- Carries the catch plate of a toggle latch that holds a robot's body to its running gear.
- It stands on a 4 mm aluminium ledge. Datum: the ledge's top and rear edge, at the latch's centre line.
- The catch plate is 34 × 15 × 2.5 mm with two M4 countersunk holes 20 mm apart. It hooks the latch's bar 3 mm below its own seat.
- That bar lies 5 mm above the ledge and 6.5 mm behind its rear edge, and pulls down with up to 2,200 N.
- A finished panel stands 16 mm ahead of the ledge's rear edge.
- Along the ledge there is 90 mm free to one side and 60 mm to the other.
- Wet cement; 600 a year.

The bar sits 5 mm above the ledge and the catch reaches 3 mm down, so the strip must be 8 mm thick. That is also two diameters of thread for M4, which the 4 mm ledge can't offer. Flat 6061 bar, 15 mm wide, clears the panel by 1 mm; it only needs sawing, drilling and tapping.

The latch pulls 6.5 mm behind the strip's edge and tries to tip it. The screws stand 7.5 mm inside that edge, so together they hold 2,200 × 6.5 / 7.5 = 1,900 N. Two screws come up through the ledge, 62 mm to one side of the catch and 29 mm to the other. The nearer one takes about 1,300 N, within an M4 stainless screw's reach.

The strip is 107 mm long to hold that spread. There is one more M4 hole, 12 mm from the far screw.

CAD program (build123d, mm):

```python
"""Keeper strip. x = 0 is the latch's centre line, z = 0 the ledge's top, y = 0 the middle of the strip's width: the ledge's rear edge lies at y = -7.5."""

from build123d import *

WAYS = {"+X": (1, 0, 0), "-X": (-1, 0, 0), "+Y": (0, 1, 0), "-Y": (0, -1, 0), "+Z": (0, 0, 1), "-Z": (0, 0, -1)}


def seats(way, level, points):
    """Places on a face square to an axis, their z pointing out of the work; points give the other two coordinates."""
    k = "XYZ".index(way[1])
    return [Plane((*p[:k], level, *p[k:]), x_dir=(0, 1, 0) if k == 0 else (1, 0, 0), z_dir=WAYS[way]).location for p in points]


def grid(xs, ys):
    return [(x, y) for x in xs for y in ys]


STRIP_L, STRIP_W, STRIP_T, STRIP_LATCH = 107, 15, 8, 70
STRIP_HOLES, KEEPER_HOLES = (8 - STRIP_LATCH, 99 - STRIP_LATCH), (-10, 10)


def block(xs, ys, zs, mode=Mode.ADD):
    with Locations((sum(xs) / 2, sum(ys) / 2, sum(zs) / 2)):
        Box(abs(xs[1] - xs[0]), abs(ys[1] - ys[0]), abs(zs[1] - zs[0]), mode=mode)


def half_section(points):
    """Half the section of a round piece, as (diameter, z) corners."""
    with BuildSketch(Plane.XZ) as section:
        Polygon(*[(d / 2, z) for d, z in points], align=None)
    return section.sketch


def bore(places, d, depth, lead_in=0):
    """Plain holes; a lead-in breaks the mouth."""
    mouth = [(d + 2 * lead_in, 0), (d, -lead_in)] if lead_in else [(d, 0)]
    with Locations(*places):
        add(Solid.revolve(half_section([(0, 0), *mouth, (d, -depth), (0, -depth)]).face(), 360, Axis.Z), mode=Mode.SUBTRACT)


with BuildPart() as strip:
    block((-STRIP_LATCH, STRIP_L - STRIP_LATCH), (-STRIP_W / 2, STRIP_W / 2), (0, STRIP_T))
    bore(seats("+Z", STRIP_T, grid((*STRIP_HOLES, STRIP_HOLES[0] + 12, *KEEPER_HOLES), [0])), 4, STRIP_T)

result = strip.part
```
